- Cushions the belly behind the front buckle of a waist belt on a lifting aid.
- Datum: middle of the buckle, on the strap's centre line.
- The belt's inside is 357 mm wide from hip to hip, with a straight front and corners of 89.5 mm radius.
- The belt fabric ends about 4 mm into each front corner. It is 50 mm wide there, from 26 below to 24 above the centre line. Between its ends run only 38 mm straps and the buckle.
- Buckle: 46 mm high, 70 mm long, hard plastic.
- The belt is opened daily and drawn tighter or looser, so its ends move relative to each other. Each of the two straps has a 45 mm tail at the buckle to let out.
- When the wearer squats, thighs and belly press on it.
- Sweat.
- 60 a year.

The belt leaves the whole front to two narrow straps and a hard buckle, so the pad bridges from one belt end to the other. It is about 531 mm long and overlaps the fabric by some 29 mm on the right and 64 mm on the left.

Only its right end is bonded. The left belt end slides over it, so the belt can be tightened without buckling the pad.

The left end is 35 mm longer than the right because the belt is also let out. With 20 mm of each tail kept in the buckle, the straps give 2 x 25 = 50 mm, and a left end like the right one would then stop 21 mm short of the fabric. The longer one keeps 14 mm of overlap. With the belt drawn in by 45 mm, it still stops short of the left hip's own pad.

In the middle it is 62 mm high, which covers the buckle with 9 mm above and 7 below. It narrows to 44 mm at its ends, which lie within the belt's height. Eight millimetres of foam lies between buckle and belly.

It is cut flat by laser and formed to the belt's corners. A new outline after the first wearers' comments costs only a new cutting file.

The part in CadQuery (millimetres):

```python
"""Belly pad. Bonded into the belt's right end; it lies under the buckle, and the left end slides over it.

X points up, Y to the wearer's left and Z to the back. The origin is the middle of the belt's back; the buckle's middle lies at z = -335.
"""

import math
import cadquery as cq

HIP_X = 197
ARM_T = 6.35
LINK_GAP = 1
LINK_T = 8
LINK_Z = (-ARM_T - LINK_GAP - LINK_T, -ARM_T - LINK_GAP)
LINER_T = 1
LINER_Z = LINK_Z[0] - LINK_GAP - LINER_T
BELT_T = 1
BELT_DEPTH = 330
BELT_R = 90
BELT_X = HIP_X + LINER_Z - BELT_T
BELT_SPAN = BELT_X + BELT_T / 2

BELLY_T = 8
BELLY_RUNS = (26, 61)  # along the right and the left hip; the left end stays under the belt when the straps are let out by 50 mm
BELLY_R = BELT_R - (BELT_T + BELLY_T) / 2  # bend radius of the pad's middle surface
BEND_Y = BELT_SPAN - BELT_R  # the bends' centres lie at y = -BEND_Y and BEND_Y
BEND_Z = BELT_R - BELT_DEPTH
BEND_LENGTH = BELLY_R * math.pi / 2
BELLY_MIDDLE = BELLY_RUNS[0] + BEND_LENGTH + BEND_Y
BELLY_END = BELLY_MIDDLE + BEND_Y + BEND_LENGTH + BELLY_RUNS[1]


def point(x, s, h):
    """The place at length s along the pad, counted from its right end, and h inward of its middle surface."""
    side, u = math.copysign(1, s - BELLY_MIDDLE), abs(s - BELLY_MIDDLE)
    r = BELLY_R - h
    if u <= BEND_Y:
        y, z = u, BEND_Z - r
    elif u <= BEND_Y + BEND_LENGTH:
        angle = (u - BEND_Y) / BELLY_R
        y, z = BEND_Y + r * math.sin(angle), BEND_Z - r * math.cos(angle)
    else:
        y, z = BEND_Y + r, BEND_Z + u - BEND_Y - BEND_LENGTH
    return cq.Vector(x, side * y, z)


def block(r):
    """A block with its two front edges rounded about the bends' centres."""
    return (
        cq.Workplane("XY", origin=(0, 0, BEND_Z - r))
        .box(200, 2 * (BEND_Y + r), 200, centered=(True, True, False))
        .edges("|X and <Z")
        .fillet(r)
    )


def wall(edge):
    """The pad's side along one edge of the flat blank, square to the bent sheet and standing over on both faces."""
    count = 8 + round(edge.Length() / 3)
    steps = [k / count for k in range(count + 1)]
    places = edge.positions(steps)
    past = BELLY_T / 2 + 1
    low, high = [
        cq.Edge.makeSpline([point(p.x, p.y, h) for p in places], parameters=steps)
        for h in (-past, past)
    ]
    return cq.Face.makeRuledSurface(low, high)


# the flat blank, in (x, s)
blank = (
    cq.Sketch()
    .polygon([
        (22, 1.5),
        (32, 70),
        (32, BELLY_END - 70),
        (22, BELLY_END - 1.5),
        (-22, BELLY_END - 1.5),
        (-30, BELLY_END - 70),
        (-30, 70),
        (-22, 1.5),
        (22, 1.5),
    ])
    .vertices("<X or >X")
    .fillet(80)
    .reset()
    .vertices("<Y or >Y")
    .fillet(10)
    .reset()
)

# the bent sheet, trimmed to the blank's outline
sheet = block(BELLY_R + BELLY_T / 2).cut(block(BELLY_R - BELLY_T / 2))
rim = cq.Shell.makeShell([wall(edge) for edge in blank.edges().vals()])
pad = min(sheet.val().split(rim).Solids(), key=lambda solid: solid.Volume())

result = cq.Workplane(obj=pad)
```
